Design the rim for a 70 mm wheel on a classroom robot. Pupils mount and remove it, and change the tyre by hand. Distances are in mm from the wheel's middle plane, outward positive.

- Its hub sits at 0 on a metal disc 35 in diameter and 7 thick, which lies on the inward side. The disc has a spigot 11.8 in diameter and 1.5 high, and four M3 threads on a 20 square.
- M3 x 10 screws come from outside and need about 6 of thread in the disc.
- The rubber tyre is 13 wide with a 49.5 bore. It is hollow and open toward the rim, with side walls 2.8 thick. It is stretched on without glue and must not walk off sideways.
- Loads: 48 N radial, 22 N sideways at the edge, 1.39 N·m stall torque.
- Indoors; 2,000 a year.

At 2,000 a year a mould pays, and ABS is tough enough for knocks. The shape follows the mould: it parts at the middle plane, and the faces have 1 degree of draft away from it.

The tyre seat is 51 mm in diameter, so a 49.5 mm bore stretches by 3%. A ridge of 53.4 mm diameter fills the 7.4 mm gap between the tyre's side walls and stops it walking off. It lies on the parting plane, so it is no undercut.

The hub is 4 mm thick, which leaves 6 mm of an M3 x 10 screw for the disc. Four lugs carry the screws, and a hexagonal hole 12 mm across flats centres on the spigot.

Three spokes widen and deepen toward the outer ring, which is 1.7 mm thick under the tyre's seats. I core the spokes and a groove in the hub from behind, so that thick plastic does not sink as it cools.

The part in CadQuery (millimetres):

```python
"""Rim."""

import math
import cadquery as cq

GRID = 10
M3_HOLE = 3.4
TYRE_W = 13
TYRE_WALL = 2.8
RIM_D = 51
RIM_W = 11
RIM_WALL = 1.8
RIDGE_D = 53.4  # lies between the tyre's beads
HUB_D = 23
HUB_H = 4
HUB_HEX = 12
HUB_GROOVE = (8.2, 9.9, 2.3)  # cored from behind: radii, depth
LUG_W = 7.4
WHEEL_BOLT_R = GRID * math.sqrt(2)  # a 20 mm square
SPOKES = 3
SPOKE_ROOT = (10, 3.6, 2.6)  # radius, half width, height
SPOKE_TIP = (24, 8.2, 5)
SPOKE_WALL = 1.8
DRAFT = 1
BLEND = 0.5  # of the moulding's inside corners


def spoke_pockets():
    """What the mould's core takes out of the back of hub and spokes"""
    (r0, w0, h0), (r1, w1, h1) = SPOKE_ROOT, SPOKE_TIP
    inner, outer = WHEEL_BOLT_R + LUG_W / 2 + 0.6, RIM_D / 2 - RIM_WALL - 1.4
    half = lambda r: w0 + (w1 - w0) * (r - r0) / (r1 - r0) - SPOKE_WALL
    depth = h0 + (h1 - h0) * (inner - r0) / (r1 - r0) - SPOKE_WALL
    pocket = (
        cq.Workplane("XY")
        .polyline([(inner, -half(inner)), (outer, -half(outer)), (outer, half(outer)), (inner, half(inner))])
        .close()
        .extrude(depth, taper=DRAFT)
        .edges("not <Z")
        .fillet(BLEND)
    )
    groove_in, groove_out, groove_h = HUB_GROOVE
    lean = groove_h * math.tan(math.radians(DRAFT))
    pockets = (
        cq.Workplane("XZ")
        .polyline([(groove_in, 0), (groove_out, 0), (groove_out - lean, groove_h), (groove_in + lean, groove_h)])
        .close()
        .revolve(360, (0, 0, 0), (0, 1, 0))
        .edges(">Z")
        .fillet(BLEND)
    )
    for i in range(SPOKES):
        pockets = pockets.union(pocket.rotate((0, 0, 0), (0, 0, 1), i * 360 / SPOKES))
    return pockets


(r0, w0, h0), (r1, w1, h1) = SPOKE_ROOT, SPOKE_TIP
seat, bore, ridge, half = RIM_D / 2, RIM_D / 2 - RIM_WALL, RIDGE_D / 2, RIM_W / 2
ridge_half = TYRE_W / 2 - TYRE_WALL
lean = math.tan(math.radians(DRAFT))
pockets = spoke_pockets()

# between spokes that flare toward the felloe
spoke = [(r0 - 2, -w0 + 0.6), (r1 + 1, -w1 - 0.3), (r1 + 1, w1 + 0.3), (r0 - 2, w0 - 0.6)]
windows = (
    cq.Sketch()
    .circle(bore + 0.1)
    .circle(r0 - 1, mode="s")
    .parray(0, 0, 360, SPOKES)
    .polygon([*spoke, spoke[0]], mode="s")
    .reset()
    .vertices()
    .fillet(3 * BLEND)
    .reset()
)

# dished toward the hub
spokes = (
    cq.Workplane("XZ")
    .polyline([(r0, 0), (r1, 0), (r1, h1), (r0, h0)])
    .close()
    .revolve(360, (0, 0, 0), (0, 1, 0))
    .cut(cq.Workplane("XY").placeSketch(windows).extrude(h1, taper=-DRAFT))
)

# felloe, drafted both ways from its middle
side = [
    (ridge - ridge_half * lean, ridge_half),
    (seat, ridge_half),
    (seat - (half - ridge_half) * lean, half),
    (bore + half * lean, half),
]
felloe = (
    cq.Workplane("XZ")
    .polyline([(ridge, 0), *side, (bore, 0), *[(r, -z) for r, z in side[::-1]]])
    .close()
    .revolve(360, (0, 0, 0), (0, 1, 0))
)

# with lugs for the four screws
lug_l = 2 * WHEEL_BOLT_R + LUG_W
hub = (
    cq.Workplane("XY")
    .circle(HUB_D / 2)
    .extrude(-HUB_H)
    .union(cq.Workplane("XY").slot2D(lug_l, LUG_W).extrude(-HUB_H))
    .union(cq.Workplane("XY").slot2D(lug_l, LUG_W, 90).extrude(-HUB_H))
    .edges("|Z")
    .filter(lambda e: abs(math.hypot(e.Center().x, e.Center().y) - HUB_D / 2) < 0.01)
    .fillet(2 * BLEND)
    .faces(">Z")
    .wires()
    .toPending()
    .extrude(HUB_H, taper=DRAFT, combine=False)
)

hexagon = (
    cq.Workplane(cq.Plane((0, 0, HUB_H), (1, 0, 0), (0, 0, -1)))
    .polygon(6, 2 * (HUB_HEX / 2 + HUB_H * lean) / math.cos(math.radians(30)))
    .extrude(HUB_H, taper=DRAFT)
)
screw_hole = cq.Solid.makeCone(M3_HOLE / 2 - HUB_H * lean, M3_HOLE / 2, HUB_H)
screw_holes = (
    cq.Workplane("XY")
    .polarArray(WHEEL_BOLT_R, 0, 360, 4)
    .eachpoint(lambda loc: screw_hole.moved(loc))
)

result = spokes.union(felloe).union(hub).cut(hexagon).cut(screw_holes).cut(pockets)
```
